- Hangs a servo motor under the deck of a robot base, lets its belt be tensioned, and leads its heat into the deck.
- Datum: the driven pulley's vertical axis and the underside of two deck pads; x is toward the motor.
- Pads: x 30 to 74, y 37 to 52 on both sides, with the inner corner cut off from x 43, y 37 to x 30, y 48. M4 threads at x 43 and 61, y ±45.
- Motor: 3 kg, 80 mm square, shaft up at x 70. Pilot 70 mm, four M5 screws on a 90 mm circle. The shaft is 24 mm long and ends level with the pads.
- Both pulleys are 68 mm over their flanges and fill the 12.5 mm below the pad plane.
- Belt adjustment: at least 1 mm each way.
- Peak belt pull about 150 N.
- Room: 118 mm wide, back to x 143.
- Screws are M4 x 35 with captive washers of 9 mm, and are reached from below.
- 1,200 a year.

The shaft length sets the height: the motor's face lies 24 mm below the pads. The belt and both pulleys have to run in that space, so the natural form is a channel, with the motor under its floor and its two walls against the pads.

At 1,200 a year an extruded 6061 section gives that form with little waste. It is sawn to 81 mm, faced, bored and drilled, and left bare so that heat passes.

The walls stand 73 mm apart, which leaves 2.5 mm on each side of a 68 mm pulley. They are 13.5 mm thick, so the screws pass right through them. The 8 mm floor takes the motor's pilot and its M5 threads. The end toward the driven pulley is open, so the belt can be slipped over.

The screw holes are 6.5 mm for M4. The whole channel can therefore slide 1.25 mm either way to tension the belt. A plain M4 head of 7 mm would sink into such a hole; the 9 mm washers just cover it even at the end of the slide.

The part in FreeCAD (millimetres):

```python
"""J1 motor plate. x and y are measured from the driven pulley's axis; z runs up from the motor's face, so the deck pads lie at z 24."""

import math
import FreeCAD as App
import Part
from FreeCAD import Vector

CENTRE = (0, 0)
LEAD_IN = 0.5
MOTOR_750 = {"circle": 90, "screw": 5, "pilot": 70, "reach": 24}


def polar(radius, angle, at=CENTRE):
    return at[0] + radius * math.cos(math.radians(angle)), at[1] + radius * math.sin(math.radians(angle))


def ring(circle, count, first=0, at=CENTRE):
    return [polar(circle / 2, first + 360 * k / count, at) for k in range(count)]


def motor_holes(motor, at=CENTRE):
    return ring(motor["circle"], 4, 45, at)


def grid(across, high, at=CENTRE):
    return [(at[0] + u * across / 2, at[1] + v * high / 2) for u, v in ((1, 1), (-1, 1), (-1, -1), (1, -1))]


def drilled(points, d, depth):
    """Drills that go up from the motor's face."""
    return [Part.makeCylinder(d / 2, depth + 0.1, Vector(x, y, -0.1)) for x, y in points]


J1_PLATE_SCREWS = grid(18, 90, (-52, 0))
J1_CENTRES = 70
CHANNEL_X, CHANNEL_WIDE, CHANNEL_GAP, CHANNEL_FLOOR, CHANNEL_HIGH = (J1_CENTRES - 40, J1_CENTRES + 41), 100, 73, 8, MOTOR_750["reach"]


def channel_section():
    half = [(CHANNEL_WIDE / 2, 0), (CHANNEL_WIDE / 2, CHANNEL_HIGH), (CHANNEL_GAP / 2, CHANNEL_HIGH), (CHANNEL_GAP / 2, CHANNEL_FLOOR)]
    return half + [(-y, z) for y, z in half[::-1]]


section = [Vector(CHANNEL_X[0], y, z) for y, z in channel_section()]
channel = Part.Face(Part.makePolygon(section + section[:1])).extrude(Vector(CHANNEL_X[1] - CHANNEL_X[0], 0, 0))

# motor pilot, with a lead-in
pilot = MOTOR_750["pilot"]
channel = channel.cut(drilled([(J1_CENTRES, 0)], pilot, CHANNEL_FLOOR + 0.5)[0])
channel = channel.cut(Part.makeCone(pilot / 2 + LEAD_IN + 0.5, pilot / 2 - 0.5, LEAD_IN + 1, Vector(J1_CENTRES, 0, -0.5)))

# motor threads
holes = drilled(motor_holes(MOTOR_750, (J1_CENTRES, 0)), MOTOR_750["screw"], CHANNEL_FLOOR + 1.6)

# screw holes
holes += drilled([(-x, y) for x, y in J1_PLATE_SCREWS], 6.5, CHANNEL_HIGH + 0.5)

for hole in holes:
    channel = channel.cut(hole)

result = channel
Part.show(result)
```
